Each of a drone's four lift motors stands at the end of a carbon tube. Design the piece that joins motor, controller and tube; 240 a year. Origin: where the motor's upright axis meets the tube's axis; y along the tube, z up, in mm.

- Tube: 30 outside, 27 inside, starting at y 70. A 4 mm dowel enters it from above at y 88.
- Motor: stands on z 18, base 52 across, four M4 threads on a 40 circle, screwed from below with button heads, 7.6 across and 2.2 high.
- Thrust 87 N in hover, 150 N at most, upward; torque 5 N m at most.
- Controller below the motor: 31 wide, 68 long, with a flat heat sink on top and two M3 holes 78 apart. It needs the mount to draw heat off.
- Its cable plug, 17 x 8, must pass into the tube.
- A fairing is held by M3 screws at y 66: one from below at z -17, one from each side at x ±19, z 6.

Heat and stiffness both point to aluminium, and 240 a year suits milling from a block.

A plate 38 mm wide and 7 mm thick carries the motor on top and the controller's heat sink flat underneath. The motor's screw heads sink 2.5 mm into the plate, so the heat sink lies flat against it. At full thrust the plate's root, 62 mm from the axis, sees 9.3 N m and 30 MPa, about a ninth of the alloy's yield.

An 8 mm collar joins the plate to a spigot that goes 35 mm into the tube. The spigot is 26.9 mm across, which leaves a thin bond line. The collar also takes the fairing's three screws.

The plug measures 18.8 mm across its corners, so the bore is 20 mm. It lies 2.5 mm below the tube's axis. That leaves nearly 6 mm of metal on top for the dowel, at the price of a wall just under 1 mm at the bottom, which the bonded tube backs.

The model, in CadQuery:

```python
"""Motor mount. A plate with the motor on top and the controller's heat sink flat below, on paste; its spigot is bonded and dowelled in the boom's tube."""

import cadquery as cq

GLUE = 0.1
CLEAR = {2.2: 2.5, 2.9: 3.2, 3: 3.4, 4: 4.5, 5: 5.5}  # clearance holes
BOOM_TUBE = dict(d=30, bore=27, slot=(18, 50), slot_y=91)
MOUNT = dict(wide=38, top=18, plate=7, nose=-27, ears=(-22, 56), sunk=(8, 2.5), collar=(62, 70), collar_r=13, foot=17, spigot=105, bore=20, bore_z=-2.5, hole=16, side_screw=6, dowel=(88, 4, 8), air=(46, 64))
LIFT_MOTOR = dict(bell=80, stator=72, stack=18, base=52, foot=5, high=32, seat=6.5, bolts=40, shaft=12, bearing=(21, 5), poles=24)


m, under = MOUNT, MOUNT["top"] - MOUNT["plate"]
start, end = m["collar"]

plate = (
    cq.Workplane("XY", origin=(0, 0, under))
    .center(0, (m["nose"] + end) / 2)
    .rect(m["wide"], end - m["nose"])
    .extrude(m["plate"])
    .edges("|Z")
    .edges("<Y")
    .fillet(8)
    .faces(">Z")
    .workplane(origin=(0, 0, m["top"]))
    .hole(m["hole"])
    .faces(">Z")
    .workplane(origin=(0, 0, m["top"]))
    .pushPoints([(0, y) for y in m["ears"]])
    .hole(3)  # M3
    .faces("<Z")
    .workplane(origin=(0, 0, under))
    .polarArray(LIFT_MOTOR["bolts"] / 2, 45, 360, 4)
    .cboreHole(CLEAR[4], *m["sunk"])
)

collar = (
    cq.Workplane("XZ", origin=(0, end, 0))
    .center(0, (under - m["foot"]) / 2)
    .rect(m["wide"], under + m["foot"])
    .extrude(end - start)
    .edges("|Y")
    .edges("<Z")
    .fillet(m["collar_r"])
)

spigot = (
    cq.Workplane("XZ", origin=(0, end, 0))
    .circle((BOOM_TUBE["bore"] - GLUE) / 2)
    .extrude(end - m["spigot"])
    .faces(">Y")
    .chamfer(0.8)
)

bore = (
    cq.Workplane("XZ", origin=(0, m["spigot"], m["bore_z"]))
    .circle(m["bore"] / 2)
    .extrude(m["spigot"] - start + 1)
)
dowel = (
    cq.Workplane("XY", origin=(0, m["dowel"][0], 0))
    .circle(m["dowel"][1] / 2)
    .extrude(m["top"])
)

mount = plate.union(collar).union(spigot).cut(bore).cut(dowel)

# M3
y = (start + end) / 2
mount = mount.cut(cq.Workplane("XY", origin=(0, y, -m["foot"])).circle(3 / 2).extrude(7))
for s in (1, -1):
    mount = mount.cut(
        cq.Workplane("YZ", origin=(s * m["wide"] / 2, y, m["side_screw"]))
        .circle(3 / 2)
        .extrude(-s * 7)
    )

result = mount
```
